Across the middle of a rack unit goes a wall that stiffens its 2 mm floor, lets the cooling air through and carries a lid switch. Heights are from the floor's top face, x from the centreline. The floor has M3 studs at x = ±55 and ±165, 11 mm ahead of the wall's rear face. The side walls are at x = ±209, each with an M3 screw at height 37.8, 9.5 mm ahead. Two fans with 4,800 mm² of free annulus blow between transformers, through gaps at x = -111 to -39 and 39 to 111. Cables with plugs up to 20 mm wide pass at x = ±188, height 55.1, and x = 188, height 20.8. Three more cables cross low in the gaps, at x = -92, -64 and 68. The lid's underside is at 81.7; the switch, at x = -145, has fixings 22 mm apart, 12 mm below its top, which must be 4.9 mm under the lid. Quantity: 300 a year.

Stiffness comes from depth, so the wall stands 76.8 mm high on the floor, level with the top of the switch. At that depth 1.5 mm 5052 aluminium is enough, punched, bent and conversion coated.

A foot 370 mm long and 18 mm wide bolts to the four floor studs. One 24 mm tab at each end takes a press-in nut for the side wall's screw, which ties the side walls together at mid-height.

Two windows of 64 x 46 mm face the gaps between the transformers. They open about 5,840 mm², more than the fans' annuli, and leave strips of metal above and below as the beam's two edges. Their 5 mm corners leave a straight 54 mm sill for rubber edging where cables cross.

Three 25 mm holes take grommets with a 21 mm bore, so finished cables go through with their plugs on.

The part in build123d (millimetres):

```python
"""Bulkhead. Its rear face is y = 0; z = 0 is the rack unit's underside, 5.2 mm below the floor's top face."""

from build123d import *

UP = (0, 0, 1)
DOWN = (0, 0, -1)
FRONT = (0, 1, 0)
HANDS = (-1, 1)
M35_CLEAR = 3.9
M3_STUD = 3
M3_CLINCH = 4.2
WIDTH = 425
HEIGHT = 88.1
MID = HEIGHT / 2
COVER_T = 1.2
SIDE_T = 2
DECK_T = 2
BULKHEAD_T = 1.5
COVER_PLAY = 0.3
SIDE_X = WIDTH / 2 - COVER_T - COVER_PLAY
INNER_X = SIDE_X - SIDE_T
VENT_Y = 345.5
BRACE_Z = 43
DECK_X = 205
DECK_UNDER = COVER_T + SIDE_T
DECK_TOP = DECK_UNDER + DECK_T
BULKHEAD_Y, BULKHEAD_TOP, BULKHEAD_FOOT, BULKHEAD_STUD_X = 336, 82, 18, (-165, -55, 55, 165)
FOOT_LENGTH = 370
BRACE_TAB = 24
BULKHEAD_STUD_Y = BULKHEAD_Y + 11
WINDOW_X, WINDOW = (-75, 68), (64, 46)
COVER_SWITCH = -145
COVER_SWITCH_STUDS = [(COVER_SWITCH + s * 11, BULKHEAD_TOP - 12) for s in HANDS]
WALL_Z = 60.3
GROMMET_X, GROMMET_HOLE, MAINS_GROMMET_Z = 188, 25, 26  # the looms' plugs pass through
GROMMETS = [(-GROMMET_X, WALL_Z), (GROMMET_X, WALL_Z), (GROMMET_X, MAINS_GROMMET_Z)]  # 24 V, interface, mains


def at(x, y, z, way=UP):
    return Plane((x, y, z), x_dir=(0, 1, 0) if way[0] else (1, 0, 0), z_dir=way).location


def block(x, y, z):
    """A box between the given limits."""
    return Solid.make_box(x[1] - x[0], y[1] - y[0], z[1] - z[0], Plane((x[0], y[0], z[0])))


def flange(corner, out, rise, width, leg, t):
    """A flange bent through 90 degrees; corner is the middle of its sharp outside edge."""
    with BuildPart() as bent:
        with BuildSketch(Plane(corner, x_dir=out, z_dir=Vector(out).cross(Vector(rise)))):
            with BuildLine():
                RadiusArc((-2 * t, 0), (0, 2 * t), -2 * t)
                Polyline((0, 2 * t), (0, leg), (-t, leg), (-t, 2 * t))
                RadiusArc((-t, 2 * t), (-2 * t, t), t)
                Line((-2 * t, t), (-2 * t, 0))
            make_face()
        extrude(amount=width / 2, both=True)
    return bent.part


BULKHEAD_STUDS = [(x, BULKHEAD_STUD_Y) for x in BULKHEAD_STUD_X]

t, foot, tab = BULKHEAD_T, FOOT_LENGTH, BRACE_TAB
with BuildPart() as wall:
    add(block((-DECK_X, DECK_X), (0, t), (DECK_TOP + 3 * t, BULKHEAD_TOP)))
    add(block((-foot / 2, foot / 2), (0, t), (DECK_TOP + 2 * t, BULKHEAD_TOP)))
    add(block((2 * t - INNER_X, INNER_X - 2 * t), (0, t), (BRACE_Z - tab / 2, BRACE_Z + tab / 2)))
    add(flange((0, 0, DECK_TOP), DOWN, FRONT, foot, BULKHEAD_FOOT, t))
    for s in HANDS:
        add(flange((s * INNER_X, 0, BRACE_Z), (s, 0, 0), FRONT, tab, BULKHEAD_FOOT, t))
        with Locations(at(s * INNER_X, VENT_Y - BULKHEAD_Y, BRACE_Z, (s, 0, 0))):
            Hole(M3_CLINCH / 2, t)
    with Locations([(x, y - BULKHEAD_Y, DECK_TOP) for x, y in BULKHEAD_STUDS]):
        Hole(M35_CLEAR / 2)
    with BuildSketch(Plane.XZ):
        with Locations([(x, MID) for x in WINDOW_X]):
            RectangleRounded(*WINDOW, 5)
        with Locations(GROMMETS):
            Circle(GROMMET_HOLE / 2)
        with Locations(COVER_SWITCH_STUDS):
            Circle(M3_STUD / 2)
    extrude(amount=-t, mode=Mode.SUBTRACT)

result = wall.part
```
